Design the foot that closes each end of a ladder's base bar and carries its soft sole. The bar is aluminium tube, 25 x 64 mm on edge, with 4 mm corners and a 1.2 mm wall. Take its centre line as datum. In its lower wall is a 5 mm hole for a 4.8 mm blind rivet, 70 mm in from the bar's end.

The ladder stands 18 to 25 degrees from plumb, tipped about the bar's long axis, and either face may be the front. A 6 mm sole will be moulded onto the underside. Up to 1,000 N comes through one foot.

Foot and sole must stay within 32 mm either side of the bar's centre plane, as the rails do. The rails end 32 mm below the bar's centre line, and at the upper end of the ladder, leaning at up to 25 degrees, they should meet the wall before foot or sole. Expect frost, sun and knocks. 120,000 a year.

At this number the foot is an injection moulding, in a PP that stays tough in frost and takes a soft second shot. The walls are 2.5 mm with 0.6 degrees of draft.

The bar goes 58 mm in. A socket with draft can't be tight along its whole length, so only the last 18 mm grip, on ribs with 0.04 mm of interference a side. Draft thickens these ribs from 1 mm at the mouth to about 2 mm where they grip. They centre the bar and save a thick lump of plastic.

The rivet does the holding, through a 21 mm strap under the bar, with its hole 12 mm from the mouth: 58 + 12 = 70 mm. The strap lies 0.7 mm below the bar; springing it up stops rattle.

The foot widens from 33 mm at the top to 42 mm at the heel, inside the 64 mm allowed. The wall sets a tighter limit. At 25 degrees the rails' ends reach 32 cos 25 + 32 sin 25 = 42.5 mm toward it from the bar's centre line. The sole's edge, 21 mm out and 49 + 6 = 55 mm down, reaches 21 cos 25 + 55 sin 25 = 42.3 mm. The rails meet the wall first, but by only 0.2 mm; a 4 mm radius on the sole's edge makes that 0.8 mm, so the heel can't grow wider. The underside is curved, 6 mm deeper in the middle, so that the sole can roll with the ladder's lean.

CAD program (FreeCAD, mm):

```python
"""Foot."""

import FreeCAD as App
import Part
from FreeCAD import Vector
from math import radians, tan

BEAM_H = 64
BEAM_T = 25
BEAM_R = 4
FOOT_L, FOOT_RAKE, FOOT_R = 66, 5, 7  # length at the top; slope of the closed end
FOOT_TOP, FOOT_HEEL, FOOT_SAG = 38, -49, 6  # from the middle of the stabiliser
FOOT_TOP_W, FOOT_HEEL_W = 33, 42
FOOT_WALL, FOOT_DRAFT, SOCKET_L, GRIP_L = 2.5, 0.6, 58, 18
RIB_T, RIB_GRIP, RIB_PITCH, RIB_SPREAD = 1, 0.04, 22, 12  # the ribs only centre the foot, a rivet holds it
LEAD_IN, LEAD_ANGLE = 1, 20  # at the mouth of the foot
EASE = (SOCKET_L - GRIP_L) * tan(radians(FOOT_DRAFT)) - RIB_GRIP  # play at the mouth
STRAP_L, STRAP_RIVET_AT = 21, 12  # from the mouth; the strap is riveted under the stabiliser
STRAP_HOLE = 5
STRAP_Z = -35.2


def plate(y, z, width, height):
    """A thin plate on the plane of the mouth, centred on y, z."""
    return Part.makeBox(RIB_T, width, height, Vector(0, y - width / 2, z - height / 2))


def slab(wire):
    return Part.Face(wire).extrude(Vector(RIB_T, 0, 0))


def outline(solid):
    """The outline of a plate on the plane of the mouth."""
    return min(solid.Faces, key=lambda f: f.CenterOfMass.x).OuterWire


def rounded(solid, radius, corner=lambda p: True):
    """The outline of a plate, with its corners rounded."""
    edges = [e for e in solid.Edges if e.BoundBox.XLength > RIB_T / 2 and corner(e.CenterOfMass)]
    return outline(solid.makeFillet(radius, edges))


def foot_section():
    """Two outlines, of the sides and of the sole; the foot lies within both."""
    top, heel = FOOT_TOP_W / 2, FOOT_HEEL_W / 2
    floor = FOOT_HEEL - 2 * FOOT_SAG
    floor_y = heel + (FOOT_HEEL - floor) * (heel - top) / (FOOT_TOP - FOOT_HEEL)
    sides = Part.makePolygon([
        Vector(0, -floor_y, floor),
        Vector(0, -top, FOOT_TOP),
        Vector(0, top, FOOT_TOP),
        Vector(0, floor_y, floor),
        Vector(0, -floor_y, floor),
    ])
    sides = rounded(slab(sides), FOOT_R, lambda p: p.z > 0)

    sole_r = (heel**2 + FOOT_SAG**2) / (2 * FOOT_SAG)
    sole_z = FOOT_HEEL - FOOT_SAG + sole_r
    ceiling = FOOT_TOP + FOOT_SAG
    arc = Part.Arc(
        Vector(0, -sole_r, sole_z),
        Vector(0, 0, sole_z - sole_r),
        Vector(0, sole_r, sole_z),
    )
    lines = Part.makePolygon([
        Vector(0, sole_r, sole_z),
        Vector(0, sole_r, ceiling),
        Vector(0, -sole_r, ceiling),
        Vector(0, -sole_r, sole_z),
    ])
    return sides, Part.Wire([arc.toShape()] + lines.Edges)


def rounded_rect(width, height, radius):
    return rounded(plate(0, 0, width, height), radius)


def drafted(wire, length, draft):
    """A section drawn from the foot's mouth, narrowing along its length."""
    inset = abs(length) * tan(radians(draft))
    end = Part.Face(wire).makeOffset2D(-inset).translated(Vector(length, 0, 0))
    return Part.makeLoft([wire, end.Wires[0]], True, True)


def foot_end(inset):
    """The space in front of the raked end."""
    slope = tan(radians(FOOT_RAKE))
    points = [
        Vector(x, -FOOT_HEEL_W, z)
        for x, z in (
            (-FOOT_L, -BEAM_H),
            (FOOT_L - inset + (FOOT_TOP + BEAM_H) * slope, -BEAM_H),
            (FOOT_L - inset + (FOOT_TOP - BEAM_H) * slope, BEAM_H),
            (-FOOT_L, BEAM_H),
        )
    ]
    face = Part.Face(Part.makePolygon(points + points[:1]))
    return face.extrude(Vector(0, 2 * FOOT_HEEL_W, 0))


def foot_prism(wire, inset=0):
    """A section drawn from the foot's mouth, with draft, up to its raked end."""
    return drafted(wire, FOOT_L + 10, FOOT_DRAFT).common(foot_end(inset))


def foot_skin():
    sides, sole = foot_section()
    skin = drafted(sides, FOOT_L + 10, FOOT_DRAFT).common(foot_prism(sole))
    end = max(skin.Faces, key=lambda f: f.CenterOfMass.x)
    edges = sorted(end.Edges, key=lambda e: e.CenterOfMass.z)
    return skin.makeFillet(FOOT_WALL, edges[1:])  # all but the sole


# between the ribs that seat the stabiliser
inner_sides, inner_sole = [
    slab(Part.Face(wire).makeOffset2D(-FOOT_WALL).Wires[0]) for wire in foot_section()
]
ribs = [
    plate(0, z, 2 * FOOT_HEEL_W, RIB_T)
    for z in (STRAP_Z + FOOT_WALL / 2, -RIB_PITCH, 0, RIB_PITCH)
]
ribs.append(plate(0, STRAP_Z + FOOT_WALL / 2, RIB_SPREAD, FOOT_WALL))
ribs += [plate(y, 0, RIB_T, 2 * BEAM_H) for y in (-RIB_SPREAD / 2, RIB_SPREAD / 2)]
cells = inner_sides.common(inner_sole).cut(ribs)
rounded_cells = [
    rounded(
        cell,
        RIB_T,
        lambda p: p.z < RIB_PITCH + RIB_T or abs(p.y) < RIB_SPREAD / 2 + RIB_T,
    )
    for cell in cells.Solids
]

part = foot_skin().cut([foot_prism(wire, FOOT_WALL) for wire in rounded_cells])

seat = rounded_rect(BEAM_T - 2 * RIB_GRIP, BEAM_H - 2 * RIB_GRIP, BEAM_R)
part = part.cut(Part.Face(seat).extrude(Vector(SOCKET_L, 0, 0)))
socket = rounded_rect(BEAM_T + 2 * EASE, BEAM_H + 2 * EASE, BEAM_R + EASE)
part = part.cut(drafted(socket, SOCKET_L, FOOT_DRAFT))  # draft up to the seat
mouth = rounded_rect(BEAM_T + 2 * LEAD_IN, BEAM_H + LEAD_IN, BEAM_R + LEAD_IN)
mouth = drafted(mouth, 4 * LEAD_IN, LEAD_ANGLE)
part = part.cut(mouth.translated(Vector(0, 0, LEAD_IN / 2)))

strap = outline(plate(0, STRAP_Z + FOOT_WALL / 2, RIB_SPREAD + RIB_T, FOOT_WALL))
part = part.fuse(drafted(strap, -STRAP_L, FOOT_DRAFT))
part = part.cut(
    Part.makeCylinder(
        STRAP_HOLE / 2,
        4 * FOOT_WALL,
        Vector(-STRAP_RIVET_AT, 0, STRAP_Z - 2 * FOOT_WALL),
    )
)

result = part.removeSplitter()
Part.show(result)
```
